The video processor of a small closed robot has no fan and gives off 0.8 W. It needs something to spread that heat into the air inside.

From the board's centre line and top face, in mm:
- The processor is 10 x 10 and 0.9 high, centred at (0, 2).
- A soft thermal pad lies on it, 10 x 10 and 2 thick when free, 3 W/mK. It wants squeezing by a tenth or more.
- Four 2 mm screws, which also hold the board, stand at (±28, -2.5) and (±28, 21).
- The board reaches x ±32. Cable sockets stand ahead of y -8, and antenna and card sockets behind y 26.
- Wires cross 5 above the board.
- Low parts on the board beside the processor mustn't be touched.
- Volume: 100,000 a year.

With 0.8 W and no fan, area matters more than thickness. A plate of 64 × 31.5 mm fills the room between the sockets. Its upper face alone gives 0.002 m², so at 10 W/m²K it runs at most about 0.8 / (10 × 0.002) = 40 K above the air.

I stamp it from 0.8 mm aluminium 5052, which conducts well and bends without cracking. The two sides lie flat on the board under the screws. The middle is stepped up at 45 degrees, so that its underside stands 2.6 mm above the board and bridges the low parts. That squeezes the pad from 2 to 1.7 mm, and the heat crosses it with 0.8 × 0.0017 / (3 × 0.0001) = 4.5 K.

The top ends 3.4 mm above the board, under the wires. Four 2.3 mm holes share the board's own screws, so the spreader needs no fixings of its own.

The part in OpenSCAD (millimetres):

```openscad
// Heat spreader.

$fn = 96;
eps = 0.01;

SIDES = [1, -1];
CLEAR = 2.3;
MAIN_SCREWS = [for (s = SIDES, y = [-2.5, 21]) [s * 28, y]];
SPREADER_T = 0.8;
SPREADER_RISE = 2.6;
SPREADER_HALF = 32;
SPREADER_FOOT = 24;
SPREADER_ANGLE = 45;
SPREADER_BEND = 0.8;
SPREADER_Y = [-6.5, 25];

function unit(v) = v / norm(v);
function normal(a) = [-sin(a), cos(a)];
function heading(a, b) = atan2(b.y - a.y, b.x - a.x);

// Arc round the corner p between a and b, d to the left of a middle line with radius r.
function bend(a, p, b, r, d) =
    let (
        u = unit(p - a),
        v = unit(b - p),
        turn = atan2(cross(u, v), u * v),
        s = sign(turn),
        centre = p + unit(v - u) * r / cos(turn / 2),
        steps = max(1, round($fn * abs(turn) / 360))
    )
    [for (k = [0:steps]) centre - s * (r - s * d) * normal(heading(a, p) + turn * k / steps)];

// One face of the sheet, d to the left of the middle line.
function face(points, r, d) =
    let (n = len(points) - 1)
    concat(
        [points[0] + d * normal(heading(points[0], points[1]))],
        [for (i = [1:n - 1]) each bend(points[i - 1], points[i], points[i + 1], r, d)],
        [points[n] + d * normal(heading(points[n - 1], points[n]))]
    );

// Sheet, t thick and w wide along y, bent along a middle line (x, z) with inner radius r.
module bent_strip(points, t, r, w) {
    upper = face(points, r + t / 2, t / 2);
    lower = face(points, r + t / 2, -t / 2);
    rotate([90, 0, 0])
        linear_extrude(w, center = true)
            polygon(concat(lower, [for (i = [len(upper) - 1:-1:0]) upper[i]]));
}

SPREADER_TOP = SPREADER_FOOT - SPREADER_RISE / tan(SPREADER_ANGLE);
SPREADER_SIDE = [[SPREADER_TOP, SPREADER_RISE], [SPREADER_FOOT, 0], [SPREADER_HALF, 0]];
SPREADER_LINE = [
    for (s = [-1, 1], i = [0:2])
        let (p = SPREADER_SIDE[s > 0 ? i : 2 - i])
        [s * p.x, p.y + SPREADER_T / 2]
];

difference() {
    translate([0, (SPREADER_Y[0] + SPREADER_Y[1]) / 2, 0])
        bent_strip(SPREADER_LINE, SPREADER_T, SPREADER_BEND, SPREADER_Y[1] - SPREADER_Y[0]);
    for (p = MAIN_SCREWS)
        translate([p.x, p.y, -eps])
            cylinder(h = SPREADER_T + 2 * eps, r = CLEAR / 2);
}
```
